Design one handle to fit both blades of nail scissors, 400,000 a year. Measure from the pivot centre, on the plane where the blades meet.

The steel tang is 1.6 mm thick, with one face on that plane, and 4.4 mm wide. Its outer edge runs 4.1 mm from the pivot and slants 7° away from the centre line. It is free for the handle from 18 mm back, narrows from that edge to 3 mm over its last 6 mm and ends at 35 mm, with a rounded notch at 27 mm in its inner edge, 1.3 mm deep and 4.4 mm wide at the mouth. The outer edge is square for the first 0.5 mm from the blades' plane, then bevelled at 65° to that plane, which takes 0.5 mm off the width at the far face. The second tang is this one turned over about the centre line.

A finger or thumb needs a 22 x 16 mm opening, centred about 52 mm back. The two handles must stop each other on the centre line under an 80 N pinch. Each must survive a 150 N pull, and dishwashing.

Glass-filled PBT moulded straight over the tang needs no glue or fitted slot, and it takes up little water. It fills the notch, whose rounded mouth is 4.4 mm wide, so a 150 N pull gives 150/(4.4 x 1.6) = 21 MPa in shear.

To serve both blades, the sleeve is centred on the tang, with 1.2 mm of cover on each face, while the 6.2 mm thick loop is centred on the blades' plane. Turned over, it fits the second tang and the loops still line up. The mould parts on that same plane, with 2° of draft on the sleeve.

The opening is 25 x 18.5 mm, with a long rounded slope toward the finger. A peg 2.8 mm across stands 2.5 mm off the loop to reach the centre line. Its end keeps a 1.4 mm flat, which takes 80 N at 52 MPa. Radii blend the peg and the sleeve into the loop.

The part in FreeCAD (millimetres):

```python
"""Handle. The sleeve is centred on the tang, the loop on the mating face: turned over, it fits the lower blade with both loops in one plane."""

import FreeCAD as App
import Part
from FreeCAD import Vector
from math import cos, pi, radians, sin, tan

LENGTH, WIDTH = 100, 53
BLADE_T = 1.6  # ground on both faces from 1.8 strip
TIP_X = -32
EDGE_SLANT, EDGE_OFFSET = 7, 4.1  # the edges cross by 0.4 at the tips, and run on as the outer sides of the shanks
EDGE_ANGLE = 65
RUN_OFF = 0.25  # the bevel stands off the shank and leaves it a blunt land
SHANK_START, SHANK_W = 12.4, 4.4
TANG_END, TANG_END_W, TANG_TAPER = 35, 3, 6
NOTCH_AT, NOTCH_R, NOTCH_DEPTH = 27, 1.5, 1.3  # locks the handle on
CORNER_R = 1
FINGER_L, FINGER_W, LOOP_W = 25, 18.5, 24
CREST = 0.9  # in from the outside of the loop
LOOP_T, COVER = 6.2, 1.2  # the cover lies on both faces of the tang
MOUTH = 18.2
SLEEVE_OUT, SLEEVE_IN = 0.9, 5.4  # at the mouth, to each side of the edge line
OUT_SLANT, IN_SLANT = 8, 4.5
BLEND_R, JOIN_R, SLEEVE_R, NOSE_L, NOSE_H = 6, 1.5, 1.1, 0.7, 0.4
DRAFT = 2
PEG_D, PEG_R, PEG_ROOT_R = 2.8, 0.7, 0.5  # the flat end bears a full pinch
OVAL = FINGER_L / FINGER_W
LOOP_L = LOOP_W * OVAL
LOOP_X, LOOP_Y = TIP_X + LENGTH - LOOP_L / 2, (WIDTH - LOOP_W) / 2
UP = Vector(0, 0, 1)


def on_shank(along, inward=0):
    """A point along the edge line from the pivot, and in from it."""
    turn, across = radians(EDGE_SLANT), EDGE_OFFSET - inward
    return Vector(along * cos(turn) - across * sin(turn), along * sin(turn) + across * cos(turn), 0)


def on_line(start, slant, x):
    return Vector(x, start.y + (x - start.x) * tan(radians(slant)), 0)


def upright_edges(plate, start, end):
    """The edges through the thickness of the blade, from one x to another."""
    return [
        edge for edge in plate.Edges
        if abs(edge.CenterOfMass.z - BLADE_T / 2) < BLADE_T / 4 and start < edge.CenterOfMass.x < end
    ]


def spline_edges(face):
    return [edge for edge in face.Edges if isinstance(edge.Curve, Part.BSplineCurve)]


def tang():
    """The shank and tang of the upper blade, drawn along x and then turned to the slant of the edge."""
    back = EDGE_OFFSET - SHANK_W
    lean = BLADE_T / tan(radians(EDGE_ANGLE))
    notch = Part.makeCylinder(NOTCH_R, BLADE_T, Vector(NOTCH_AT, back - NOTCH_R + NOTCH_DEPTH, 0))
    # Bevel: a blunt land along the shank
    land = EDGE_OFFSET + RUN_OFF
    bevel = Part.Face(Part.makePolygon([
        Vector(SHANK_START, land + lean, -BLADE_T),
        Vector(SHANK_START, land + lean, 2 * BLADE_T),
        Vector(SHANK_START, land - 2 * lean, 2 * BLADE_T),
        Vector(SHANK_START, land + lean, -BLADE_T),
    ])).extrude(Vector(TANG_END, 0, 0))
    plate = Part.Face(Part.makePolygon([
        Vector(SHANK_START, back, 0),
        Vector(TANG_END, back, 0),
        Vector(TANG_END, back + TANG_END_W, 0),
        Vector(TANG_END - TANG_TAPER, EDGE_OFFSET, 0),
        Vector(SHANK_START, EDGE_OFFSET, 0),
        Vector(SHANK_START, back, 0),
    ])).extrude(Vector(0, 0, BLADE_T))
    plate = plate.makeFillet(CORNER_R, upright_edges(plate, TANG_END - CORNER_R, TANG_END + CORNER_R))
    plate = plate.cut(notch)
    plate = plate.makeFillet(CORNER_R, upright_edges(plate, NOTCH_AT - NOTCH_R, NOTCH_AT + NOTCH_R))
    return plate.cut(bevel).rotated(Vector(0, 0, 0), UP, EDGE_SLANT)


def loop():
    """A ring with its crest near the outside and a long slope toward the finger, stretched to an oval."""
    crest = LOOP_W / 2 - CREST
    centre, top = Vector(0, crest, 0), Vector(0, crest, LOOP_T / 2)
    outside = Part.Ellipse(top, Vector(0, crest - CREST, 0), centre)
    inside = Part.Ellipse(top, Vector(0, FINGER_W / 2, 0), centre)
    profile = Part.Wire([
        Part.ArcOfEllipse(outside, pi, 2 * pi).toShape(),
        Part.ArcOfEllipse(inside, 0, pi).toShape(),
    ])
    ring = Part.Face(profile).revolve(Vector(0, 0, 0), UP, 360)
    stretch = App.Matrix()
    stretch.A11 = OVAL
    return ring.transformGeometry(stretch).translated(Vector(LOOP_X, LOOP_Y, 0))


def half_sleeve(height):
    """The sleeve on one side of the mating face, with rounded edges and a chamfered nose."""
    outer, inner = on_shank(MOUTH, -SLEEVE_OUT), on_shank(MOUTH, SLEEVE_IN)
    knee = on_line(outer, OUT_SLANT, LOOP_X - LOOP_L / 2 + CREST / 3)
    end = LOOP_Y + CREST
    corners = [
        outer,
        inner,
        on_line(inner, IN_SLANT, LOOP_X),
        Vector(LOOP_X, end, 0),
        Vector(knee.x, end, 0),
        knee,
    ]
    # Inward normal of the side that follows each corner
    normals = [UP.cross(b - a).normalize() for a, b in zip(corners, corners[1:] + corners[:1])]

    def inset(i, distance):
        before, after = normals[i - 1], normals[i]
        return corners[i] + (before + after) * (distance / (1 + before.dot(after)))

    blend_centre = inset(5, -BLEND_R)

    def section(z):
        """The plan as the draft narrows it at height z: the points from one end of the blend to the other, and the face."""
        shift = z * tan(radians(DRAFT))
        radius = BLEND_R + shift
        points = [blend_centre + normals[5] * radius]
        points += [inset(i, shift) for i in range(5)]
        points += [blend_centre + normals[4] * radius]
        points = [point + UP * z for point in points]
        blend = Part.makeCircle(radius, blend_centre + UP * z, UP, OUT_SLANT - 90, 0)
        return points, Part.Face(Part.Wire(Part.makePolygon(points).Edges + [blend]))

    low, bottom = section(0)
    high, top = section(height)
    sides = [
        Part.Face(Part.makePolygon([a, b, d, c, a]))
        for a, b, c, d in zip(low, low[1:], high, high[1:])
    ]
    blend = Part.makeLine(low[0], high[0]).revolve(blend_centre, UP, 90 - OUT_SLANT)
    solid = Part.makeSolid(Part.makeShell(sides + [blend, bottom, top]))

    # Round the long sides, not the nose or the ends within the loop
    solid = solid.makeFillet(SLEEVE_R, [
        edge for edge in solid.Edges
        if edge.CenterOfMass.z > height - 0.01 and MOUTH < edge.CenterOfMass.x < LOOP_X - FINGER_L / 2
    ])
    nose = min(solid.Faces, key=lambda face: face.CenterOfMass.x)
    rim = [edge for edge in nose.Edges if edge.CenterOfMass.z > 0.01]
    # The first length of a chamfer lies on whichever face of the edge comes first in the solid
    first = next(face for face in solid.Faces if any(edge.isSame(rim[0]) for edge in face.Edges))
    lengths = (NOSE_H, NOSE_L) if first.isSame(nose) else (NOSE_L, NOSE_H)
    return solid.makeChamfer(*lengths, rim)


def handle_body():
    # Loop, blended to the sleeve all round
    ellipse = Part.Ellipse(Vector(LOOP_X, LOOP_Y, -LOOP_T), (FINGER_L + LOOP_L) / 4, (FINGER_W + LOOP_W) / 4)
    opening = Part.Face(Part.Wire([ellipse.toShape()])).extrude(Vector(0, 0, 2 * LOOP_T))
    body = (
        half_sleeve(BLADE_T + COVER)
        .fuse(half_sleeve(COVER).mirror(Vector(0, 0, 0), UP))
        .cut(opening)
        .fuse(loop())
    )
    flats = [face for face in body.Faces if isinstance(face.Surface, Part.Plane)]
    underside = min(flats, key=lambda face: face.CenterOfMass.z)
    body = body.makeFillet(JOIN_R, spline_edges(underside))
    # Peg that stops the blades when the tips have crossed
    peg = Part.makeCylinder(PEG_D / 2, LOOP_Y - LOOP_W / 2 + CREST, Vector(LOOP_X, 0, 0), Vector(0, 1, 0))
    body = body.fuse(peg)
    rounds = [face for face in body.Faces if isinstance(face.Surface, Part.Cylinder)]
    peg_side = max(rounds, key=lambda face: face.CenterOfMass.x)
    body = body.makeFillet(PEG_ROOT_R, spline_edges(peg_side))
    peg_end = min(body.Faces, key=lambda face: face.CenterOfMass.y)
    return body.makeFillet(PEG_R, peg_end.Edges)


result = handle_body().cut(tang())
Part.show(result)
```
